A roller conveyor stands on four steel legs. At each end of it, one tie joins the two legs near the floor and keeps them from spreading or racking.

- Span: 616.2 mm between the legs' inner faces, which are parallel, 101.6 mm wide, and flat but for the legs' corners, rounded to a radius of 6.35 mm.
- Place: the tie's side is 6 mm in from the legs' edges at the conveyor's end. A foot plate, 12.7 mm thick, is welded under each leg, flush with its inner face.
- Height: the tie's underside is 1 mm above the legs' lower ends. Lengthwise tubes, 63.5 mm high, meet the same legs at this level; their tops should line up with the tie's.
- Load: people lean on the conveyor with 300 N sideways, 1000 mm above the floor. The floor holds the legs' feet against it. Taken by the lower ties alone, that is 300 × 1.0 = 300 N m over four tie ends, so 75 N m at each, reckoned at the legs' centre lines.
- The stand is rolled on castors over joints in the floor.
- Dry hall, painted with the stand.
- 600 pieces a year.

Racking bends the tie upright, so height pays more than width. A rectangular tube of 38.1 x 63.5 mm set on edge matches the lengthwise tubes' height and has a section modulus of about 6200 mm³. At 75 N m that is 12 MPa, far below what S235 bears even beside a weld.

The wall is 1.9 mm. Strength would allow less, but thinner tube burns through easily when it is welded to a leg. A flat bar of the same height would weigh more or twist when the stand rolls over a joint.

The width of 38.1 mm takes well under half of the leg's 101.6 mm face, which leaves room for a weld up both sides of the tube: 6 mm at the outer one, 57.5 mm at the inner. The outer 6 mm are the leg's rounded corner, which falls away by 1 mm across a 3 mm bead, so the bead there must fill that too. Under the tie only 1 mm of leg is left, so the bead there runs onto the foot plate's edge and closes the plate's seam too. Leave that stretch of the seam unwelded until the tie is on, or its bead keeps the tie off the leg.

The process is one square saw cut at each end, to 616.2 mm. There are no holes, and both ends are closed by the legs, so no plugs are needed.

The part in build123d (millimetres):

```python
"""Lower tie, drawn where it stands: it runs along y, z = 0 is the floor, and the legs' lower ends are at z = 105.7."""

import math
from types import SimpleNamespace as Sizes
from build123d import *

def sin(angle):
    return math.sin(math.radians(angle))


def tan(angle):
    return math.tan(math.radians(angle))


CASTOR_H = 93
BALLAST_T = 19.05
BEAM = 88.9
BEAM_WALL = 4.76
END_T = 6.35
FRAME_X0, FRAME_X1, FRAME_Y0, FRAME_Y1, LONG_BEAM_Y = -465, 811, 565, 452, 278
BALLAST_TOP = CASTOR_H + BALLAST_T
FRAME_TOP = BALLAST_TOP + BEAM
SENSOR_BOX = Sizes(x=357, y=395, z=102, w=170, h=160, d=44.45, corner=25, wall=14, screw=62, front=10, back=4.76, arm=50.8, arm_z=150, lead=12)
THIN = 1.9
CONVEYOR_X0, CONVEYOR_X1, CONVEYOR_Y, CONVEYOR_TOP = -2250, -660, 397, 1017
I_RAIL = 85
LEG_W = 101.6
LEG_D = 88.9
LEG_WALL = 3.175
LEG_FOOT_T = 12.7
LEG_TOP_T = 9.525
LEG_XS, LEG_Y = (CONVEYOR_X0 + LEG_W / 2, CONVEYOR_X1 - LEG_W / 2), CONVEYOR_Y - LEG_D / 2
LEG_Z0, LEG_Z1 = CASTOR_H + LEG_FOOT_T, CONVEYOR_TOP - I_RAIL - LEG_TOP_T
BRACE_H = 120.65
BRACE_W = 38.1
TIE_H = 88.9
SILL_H = 63.5
SILL_W = 76.2
CUT = Mode.SUBTRACT


def outline(points):
    """A face through points (x, y); a third number breaks that corner: a chamfer, or if negative a radius."""
    edges, ends = [], []
    for before, here, after in zip([points[-1], *points], points, [*points[1:], points[0]]):
        corner, size = Vector(*here[:2]), here[2] if len(here) > 2 else 0
        back, on = ((Vector(*p[:2]) - corner).normalized() for p in (before, after))
        half = back.get_angle(on) / 2
        leg = size if size >= 0 else -size / tan(half)
        ends.append((corner + back * leg, corner + on * leg))
        if size > 0:
            edges.append(Edge.make_line(*ends[-1]))
        elif size < 0:
            crown = corner + (back + on).normalized() * -size * (1 / sin(half) - 1)
            edges.append(Edge.make_three_point_arc(ends[-1][0], crown, ends[-1][1]))
    edges += [Edge.make_line(a[1], b[0]) for a, b in zip(ends, [*ends[1:], ends[0]]) if (a[1] - b[0]).length > 1e-6]
    return Face(Wire(edges))


def revolved(points):
    """The solid that a half section (r, z) sweeps about z."""
    return Solid.revolve(Plane.XZ * outline(points), 360, Axis.Z)


def turned(points, mode=Mode.ADD):
    add(revolved(points), mode=mode)


def sleeve(inside, outside, z0, z1, mode=Mode.ADD, edge=0):
    turned([(inside / 2, z0, edge), (outside / 2, z0, edge), (outside / 2, z1, edge), (inside / 2, z1, edge)], mode)


def drilled(d, depth):
    sleeve(0, d, -depth, 0, CUT)


def place(origin, x, z):
    return Location(Plane(origin, x_dir=x, z_dir=z))


def corners(x, y):
    return [(-x, -y), (x, -y), (x, y), (-x, y)]


def along_z(face, z0, z1, mode=Mode.ADD):
    extrude(Pos(0, 0, z0) * face, z1 - z0, dir=(0, 0, 1), mode=mode)


def rounded(w, h, r):
    return outline([(x, y, -r) for x, y in corners(w / 2, h / 2)])


def tube_section(w, h, wall):
    return rounded(w, h, 2 * wall) - rounded(w - 2 * wall, h - 2 * wall, wall)


FACING_RIGHT = Rot(0, 90, 0)


def put(places, piece):
    return [at * piece for at in places]


BEAM_Z = FRAME_TOP - BEAM / 2
TUBES = {  # length, width, height, wall
    "front beam": (2 * (FRAME_Y0 - END_T), BEAM, BEAM, BEAM_WALL), "back beam": (2 * (FRAME_Y1 - END_T), BEAM, BEAM, BEAM_WALL),
    "long beam": (FRAME_X1 - FRAME_X0 - 2 * BEAM, BEAM, BEAM, BEAM_WALL),
    "sensor arm": (SENSOR_BOX.y - SENSOR_BOX.back - LONG_BEAM_Y - BEAM / 2, SENSOR_BOX.arm, SENSOR_BOX.arm, LEG_WALL),
    "leg": (LEG_Z1 - LEG_Z0, LEG_W, LEG_D, LEG_WALL),
    "near brace": (LEG_XS[1] - LEG_XS[0] - LEG_W, BRACE_W, BRACE_H, THIN), "far brace": (LEG_XS[1] - LEG_XS[0] + 80, BRACE_W, BRACE_H, THIN),
    "sill": (LEG_XS[1] - LEG_XS[0] - LEG_W, SILL_W, SILL_H, THIN),
    "upper tie": (2 * LEG_Y - LEG_D, BRACE_W, TIE_H, THIN), "lower tie": (2 * LEG_Y - LEG_D, BRACE_W, SILL_H, THIN)}


def make_member(kind):
    length, w, h, wall = TUBES[kind]
    with BuildPart() as tube:
        along_z(tube_section(w, h, wall), 0, length)
        if kind == "long beam":  # the way of a pallet sensor's lead
            with Locations(Pos(w / 2, SENSOR_BOX.arm_z - BEAM_Z, SENSOR_BOX.x - FRAME_X0 - BEAM) * FACING_RIGHT):
                drilled(SENSOR_BOX.lead, w)
    return tube.part


def along(way, kind, *starts):
    """Copies of a tube that run from each start along +x or +y."""
    axes = {"x": ((0, 1, 0), (1, 0, 0)), "y": ((-1, 0, 0), (0, 1, 0))}[way]
    return put([place(start, *axes) for start in starts], make_member(kind))


TIE_XS, SILL_AT = (CONVEYOR_X0 + BRACE_W / 2 + 6, CONVEYOR_X1 - BRACE_W / 2 - 6), LEG_Z0 + 1 + SILL_H / 2

result = [*along('y', 'lower tie', *[(x, LEG_D / 2 - LEG_Y, SILL_AT) for x in TIE_XS])][0]
```
